Behind a servo motor's frame, one piece carries the rear bearing, the power connector and the encoder housing. Measure back from the frame's end face, and across as seen from the shaft's end, with the connector upward.

The frame has an 84 H7 bore, 3.7 deep and opened 0.08 by its stator, with an 81 x 1.5 O-ring on its floor, and M4 threads 12 deep at (23.8, 40.6) and every 90° on, for screws with 34 mm under the head. The stator's sheets, 80.2 across, stand out of the frame to 0.75. The winding, up to 78.9 across, ends at 15.85, and its power socket, 13.8 wide and from 28 to 38.2 above the axis, at 21.35. The leads' plug, 12 x 5, goes into the socket through the hole under the connector. The 35 x 11 bearing lies at 18.5 to 29.5 and brings 319 N across and 198 N along; a plate with three M3 screws on a 43 circle clamps it, and a circlip is fitted from behind.

The encoder plate seats at 30 on a 72 register inside a 72 x 1 O-ring, with one 3 mm dowel at (-23.6, 35.4) and M3 screws at (-17.8, 39.6) and (-23.8, 40), each repeated every 90°. The connector sits 51 above the axis at 16, on four M3 screws in a 20 square, round a 20 mm O-ring. An earth lug needs an M4 thread. 20,000 a year.

So many bosses and ways in one piece call for a die casting, in A380, with a slide for the leads' hole under the connector. The lathe then finishes both joints and the bearing seat from two sides.

The seat's hub ends 0.3 short of the bearing's front face, so the clamp plate presses on the bearing and not on the casting. Six ribs, 3 thick, tie the hub to the wall. A 28 mm hole behind the bearing lets the circlip in and a sleeve back the inner ring while the shaft is pressed home.

The M4 screws sit on long lugs that end 23.6 behind the joint, so 34 mm of screw leaves 10.4 in the frame's thread. The body tapers from 89.4 to 82.6 toward the encoder.

The leads' way is cored at 19, inside the connector's 20 mm O-ring, and the pad round it is milled flat. The earth boss is left bare and tapped M4.

The model, in build123d:

```python
"""Rear bracket, built about Z: the frame's end face lies at Z = -73, the encoder toward -Z, the connector toward +Y."""

from functools import cache
from math import cos, hypot, radians, sin, tan
from build123d import *

FRAME_FRONT = -29.5
FRAME_REAR = -73
BRACKET_REAR = -103
COVER_REAR = -141
STOCK = 0.5  # on machined faces
DRAFT = 1  # outside
CORE_DRAFT = 3
ROOT_R = 0.6  # in cast corners
LEAD_IN = 0.3
NOSE_R = 0.4  # in turned corners
PLAY = 0.03  # comes off the encoder's registers
M2_5, M3, M4, M5 = 2.5, 3, 4, 5
PITCH = {M2_5: 0.45, M3: 0.5, M4: 0.7, M5: 0.8}
CLEAR = {M2_5: 2.9, M3: 3.4, M4: 4.5}
TAP_RUN_OUT = 3  # pitches of drilled hole under a blind thread
FLANGE = 90
RIB_OUTER = 27.9
TIE = (23.8, 40.6)  # the M4 screws into the frame
TIE_PIN_D = 4.2
LIGHTENING, LIGHTENING_D = (-23.8, 39.6), 5.6  # cored from the joint into each lug for the encoder housing's screws
INNER_RIB_T = 3
SPIGOT_D, SPIGOT_BORE, SPIGOT_L = 84, 81, 2.5  # in the frame's bore
REAR_SWELL = 0.08
REGISTER_D = 72
REGISTER_L = 2
REAR_PARTING = -76
REAR_D, REAR_FLATS = 89.4, 89.6  # at the parting
REAR_END_D, REAR_END_FLATS = 82.6, 88.4
LUG = (13.2, 28)  # for the encoder housing's M3 screws, at the parting
LUG_END = (13.7, 27.5)
REAR_LIGHTENING_END = -92.5
TIE_LUG_W, TIE_LUG_END = 8.4, -96.6
REAR_BAND_SIDE, REAR_BAND_END = 17.2, -77.7
POWER_PAD, POWER_PAD_TOP, POWER_AT = 28, 51, -89
POWER_SCREWS, POWER_HOLE_D, POWER_THREAD = 20, 19, 8.5
REAR_WEB, REAR_LEDGE, REAR_ROOM_D, LEDGE_D = -102, -100, 78.8, 66
REAR_HUB_D, REAR_HOLE_D, REAR_RIBS, REAR_RIB_END = 41, 28, 6, -96.5
RETAINER_CIRCLE, RETAINER_ANGLES, RETAINER_BOSS_D, RETAINER_THREAD = 43, (90, 210, 330), 7.4, 10
EARTH_R, EARTH_ANGLE, EARTH_BOSS_D, EARTH_TOP = 31, 150, 8.5, -96  # left bare, tapped through
COVER_SCREW = (-23.8, 40)
PLATE_SCREW = (-17.8, 39.6)  # holds the encoder plate; the screws of the housing's cover go through the plate too
LUG_HOLLOW, LUG_HOLLOW_D = (-23.6, 35.4), 3.2  # cored from behind
DOWEL_D = 3
DOWEL_L = 10
LUG_THREAD = 7.5
REAR_BEARING, REAR_BEARING_AT = (15, 35, 11), -102.5  # 6202
RETAINER_NIP = 0.3
RIB_CORNER_R = round(hypot(FLANGE / 2, RIB_OUTER)) + 1
REAR_BEARING_FRONT = REAR_BEARING_AT + REAR_BEARING[2]
REAR_HUB_END = REAR_BEARING_FRONT - RETAINER_NIP
REAR_FACE = BRACKET_REAR - REGISTER_L


def polar(r, angle):
    return r * cos(radians(angle)), r * sin(radians(angle))


def turn(point, angle):
    c, s = polar(1, angle)
    return point[0] * c - point[1] * s, point[0] * s + point[1] * c


def four(point):
    """A place on the top side, and its like on the three others."""
    return [turn(point, 90 * k) for k in range(4)]


def square(pitch):
    return four((pitch / 2, pitch / 2))


RETAINER_HOLES = [polar(RETAINER_CIRCLE / 2, a) for a in RETAINER_ANGLES]
EARTH = polar(EARTH_R, EARTH_ANGLE)
DOWEL, *BRACKET_HOLLOWS = four(LUG_HOLLOW)
POWER_PLANE = Plane((0, POWER_PAD_TOP, POWER_AT), x_dir=(0, 0, 1), z_dir=(0, 1, 0))


def level(z):
    return Plane.XY.offset(z)


def outline(points, plane=Plane.XY):
    """A polygon; a third number rounds that corner."""
    area = sum(a[0] * b[1] - a[1] * b[0] for a, b in zip(points, [*points[1:], points[0]]))
    with BuildSketch(plane) as sketch:
        Polygon(*[p[:2] for p in (points if area > 0 else points[::-1])], align=None)
        for x, y, radius in (p for p in points if len(p) == 3):
            fillet(sketch.vertices().sort_by_distance((x, y, 0))[0], radius)
    return sketch.sketch


def profile(points):
    """The half section (radius, z) of a round body."""
    return outline(points, Plane.XZ)


def ribbed(z, d, flats, ribs, edge, root):
    """A disc with ribs (from, to) on each of its four sides, rounded at their edges and roots."""
    with BuildSketch(level(z)) as sketch:
        Circle(d / 2)
        with PolarLocations(0, 4):
            for a, b in ribs:
                with Locations(((a + b) / 2, flats / 2)):
                    Rectangle(abs(b - a), flats / 4, align=(Align.CENTER, Align.MAX))
        fillet([v for v in sketch.vertices() if hypot(v.X, v.Y) > d / 2 + 0.1], edge)
        fillet([v for v in sketch.vertices() if abs(hypot(v.X, v.Y) - d / 2) < 0.01 and abs(v.X * v.Y) > 1], root)
    return sketch.sketch


def lugged(z):
    """The body's section at its rear end, with the lugs for the encoder housing's screws."""
    less = (BRACKET_REAR - z) * tan(radians(DRAFT))
    return ribbed(z, REAR_END_D - 2 * less, REAR_END_FLATS - 2 * less, [(less - LUG_END[1], -LUG_END[0] - less)], 1.2, 2.5)


def radial_ribs(z, count, thick, inner, outer, start=0):
    with BuildSketch(level(z)) as sketch:
        with PolarLocations((inner + outer) / 2, count, start):
            Rectangle(outer - inner, thick)
    return sketch.sketch


def circles(plane, places, d):
    with BuildSketch(plane) as sketch:
        with Locations(*places):
            Circle(d / 2)
    return sketch.sketch


def cored(z, places, d, depth, draft=1.7):
    """What tapered pins of the die leave open, from z over depth."""
    with BuildPart() as part:
        extrude(circles(level(z), places, d), amount=depth, taper=draft)
    return part.part


def drill_depth(size, thread):
    return thread + TAP_RUN_OUT * PITCH[size]


def tapped_hole(size, thread):
    """A blind tapped hole from z = 0 downward, with the drill's point."""
    core, depth = (size - PITCH[size]) / 2, drill_depth(size, thread)
    with BuildPart() as hole:
        revolve(profile([(0, 0), (size / 2, 0), (size / 2, -thread), (core, -thread), (core, -depth), (0, -depth - core * tan(radians(20)))]), Axis.Z)
    return hole.part


def spigot(d, face, end, play=PLAY):
    """From the end of a spigot over its lead-in to the face that it stands on."""
    r, way = (d - play) / 2, 1 if end > face else -1
    return [(r - LEAD_IN, end), (r, end - way * LEAD_IN), (r, face, NOSE_R)]


def turned_off(path, to):
    """What the lathe takes off between a path and the height to."""
    return profile([*path, (path[-1][0], to), (path[0][0], to)])


REAR_JOINT_PATH = [(SPIGOT_BORE / 2 - 2, FRAME_REAR + SPIGOT_L), *spigot(SPIGOT_D + REAR_SWELL, FRAME_REAR, FRAME_REAR + SPIGOT_L, play=0), (RIB_CORNER_R, FRAME_REAR)]
REAR_SEAT_PATH = [
    (RETAINER_CIRCLE / 2 + RETAINER_BOSS_D / 2 + 0.5, REAR_HUB_END), (REAR_BEARING[1] / 2 + 0.5, REAR_HUB_END), (REAR_BEARING[1] / 2, REAR_HUB_END - 0.8),
    (REAR_BEARING[1] / 2, REAR_BEARING_AT, NOSE_R), (REAR_HOLE_D / 2 - 1, REAR_BEARING_AT)]
REAR_FACE_PATH = [(REAR_HOLE_D / 2 - 1, REAR_FACE), *spigot(REGISTER_D, BRACKET_REAR, REAR_FACE), (RIB_CORNER_R, BRACKET_REAR)]
REAR_WALL = [(SPIGOT_BORE / 2, FRAME_REAR + SPIGOT_L + STOCK), (REAR_ROOM_D / 2, REAR_LEDGE, 1.5), (LEDGE_D / 2, REAR_LEDGE, 0.8), (LEDGE_D / 2 - 0.3, REAR_WEB, 0.8)]


def pad(width, top, front, rear):
    """A connector's pad, with the draft of the die on its sides and stock on its top."""
    less = (front - rear) * tan(radians(DRAFT))
    with BuildPart() as part:
        with BuildSketch(level(front)):
            with Locations((0, top + 0.3 + less)):
                Rectangle(width + less, top / 2, align=(Align.CENTER, Align.MAX))
        extrude(amount=rear - front, taper=DRAFT)
        fillet(part.edges().group_by(Axis.Z)[0].sort_by(Axis.Y)[1:3], 1.5)
    return part.part


def way_through(plane, d):
    """The cored way for the leads under a connector."""
    with BuildPart() as part:
        extrude(circles(plane.offset(1.5), [(0, 0)], d), amount=-18, taper=CORE_DRAFT)
    return part.part


@cache
def rear_bracket_casting():
    front, end = FRAME_REAR + SPIGOT_L + STOCK, REAR_FACE - STOCK
    tie_lug = (TIE[0] - TIE_LUG_W / 2, TIE[0] + TIE_LUG_W / 2)
    with BuildPart() as part:
        loft([ribbed(REAR_PARTING, REAR_D, REAR_FLATS, [(-LUG[1], -LUG[0])], 0.7, 1), lugged(BRACKET_REAR - STOCK)], ruled=True)
        with BuildSketch(level(REAR_PARTING)) as lugs:
            with PolarLocations(0, 4):
                with Locations((TIE[0], REAR_FLATS / 2)):
                    RectangleRounded(TIE_LUG_W, REAR_FLATS / 5, 0.9, align=(Align.CENTER, Align.MAX))
        extrude(amount=TIE_LUG_END - REAR_PARTING, taper=0.8)
        with BuildSketch(level(REAR_PARTING)):
            with PolarLocations(0, 4):
                with Locations((REAR_BAND_SIDE, REAR_FLATS / 2)):
                    Rectangle(REAR_BAND_SIDE + LUG[0] + 2, 8, align=(Align.MAX, Align.MAX))
        extrude(amount=REAR_BAND_END - REAR_PARTING, taper=CORE_DRAFT)
        add(pad(POWER_PAD, POWER_PAD_TOP, REAR_PARTING, POWER_AT - POWER_PAD / 2 + 0.3))
        # The band ahead of the parting
        extrude(part.faces().sort_by(Axis.Z)[-1], amount=FRAME_REAR + STOCK - REAR_PARTING)
        with Locations((0, REAR_FLATS / 2, POWER_AT + POWER_PAD / 2)):
            Box(POWER_PAD + 2, 10, 10, align=(Align.CENTER, Align.MIN, Align.MIN), mode=Mode.SUBTRACT)
        revolve(profile([(0, front), (SPIGOT_D / 2 + 0.4, front), (SPIGOT_D / 2 + 0.6, FRAME_REAR), (REGISTER_D / 2 + 0.6, BRACKET_REAR), (REGISTER_D / 2 + 0.4, end), (0, end)]), Axis.Z)
        fillet(part.edges(Select.NEW), ROOT_R)
        # Room for the coils' ends, the bearing's hub, its ribs and bosses
        hub = REAR_HUB_END + STOCK
        revolve(profile([(0, front), *REAR_WALL, (REAR_HUB_D / 2 + 0.6, REAR_WEB, 1.5), (REAR_HUB_D / 2, hub), (0, hub)]), Axis.Z, mode=Mode.SUBTRACT)
        extrude(radial_ribs(REAR_WEB - 0.5, REAR_RIBS, INNER_RIB_T, REAR_HUB_D / 2 - 1.5, REAR_ROOM_D / 2 + 1.5), amount=REAR_RIB_END - REAR_WEB + 0.5, taper=4)
        fillet(part.edges(Select.NEW), ROOT_R)
        extrude(circles(level(REAR_WEB - 0.5), RETAINER_HOLES, RETAINER_BOSS_D + 1), amount=hub - REAR_WEB + 0.5, taper=CORE_DRAFT)
        extrude(circles(level(REAR_WEB - 0.5), [EARTH], EARTH_BOSS_D + 1), amount=EARTH_TOP - REAR_WEB + 0.5, taper=CORE_DRAFT)
        revolve(profile([
            (0, hub), (REAR_BEARING[1] / 2 - 0.25, hub), (REAR_BEARING[1] / 2 - 0.85, REAR_BEARING_AT + STOCK, 0.8),
            (REAR_HOLE_D / 2 + 0.25, REAR_BEARING_AT + STOCK), (REAR_HOLE_D / 2, end), (0, end)]), Axis.Z, mode=Mode.SUBTRACT)
        add(cored(FRAME_REAR + STOCK, four(TIE), TIE_PIN_D, TIE_LUG_END - FRAME_REAR - STOCK), mode=Mode.SUBTRACT)
        add(cored(FRAME_REAR + STOCK, four(LIGHTENING), LIGHTENING_D, REAR_LIGHTENING_END - FRAME_REAR - STOCK, 2), mode=Mode.SUBTRACT)
        for places, d in ((BRACKET_HOLLOWS, LUG_HOLLOW_D), ([DOWEL], DOWEL_D - 0.4)):
            add(cored(BRACKET_REAR - STOCK, places, d, 3 * LUG_HOLLOW_D), mode=Mode.SUBTRACT)
        add(way_through(POWER_PLANE, POWER_HOLE_D), mode=Mode.SUBTRACT)
    return part.part


with BuildPart() as part:
    add(rear_bracket_casting())
    for path, to in ((REAR_JOINT_PATH, FRAME_FRONT), (REAR_SEAT_PATH, FRAME_FRONT), (REAR_FACE_PATH, COVER_REAR)):
        revolve(turned_off(path, to), Axis.Z, mode=Mode.SUBTRACT)
    with Locations(POWER_PLANE):
        Box(POWER_PAD + 2, POWER_PAD + 2, 3, align=(Align.CENTER, Align.CENTER, Align.MIN), mode=Mode.SUBTRACT)
        with Locations(*square(POWER_SCREWS)):
            add(tapped_hole(M3, POWER_THREAD), mode=Mode.SUBTRACT)
    with Locations(*four(TIE)):
        Hole(CLEAR[M4] / 2, -COVER_REAR)
    with Locations(*[(x, y, REAR_HUB_END) for x, y in RETAINER_HOLES]):
        add(tapped_hole(M3, RETAINER_THREAD), mode=Mode.SUBTRACT)
    with Locations(Pos(*DOWEL, BRACKET_REAR) * Rot(180, 0, 0)):
        CounterBoreHole(DOWEL_D / 2 - 0.1, DOWEL_D / 2, DOWEL_L / 2, DOWEL_L / 2 + 1)
    with Locations(*[Pos(x, y, BRACKET_REAR) * Rot(180, 0, 0) for x, y in four(COVER_SCREW) + four(PLATE_SCREW)]):
        add(tapped_hole(M3, LUG_THREAD), mode=Mode.SUBTRACT)
    with Locations((*EARTH, EARTH_TOP)):
        Hole(M4 / 2, EARTH_TOP - REAR_FACE)

result = part.part
```
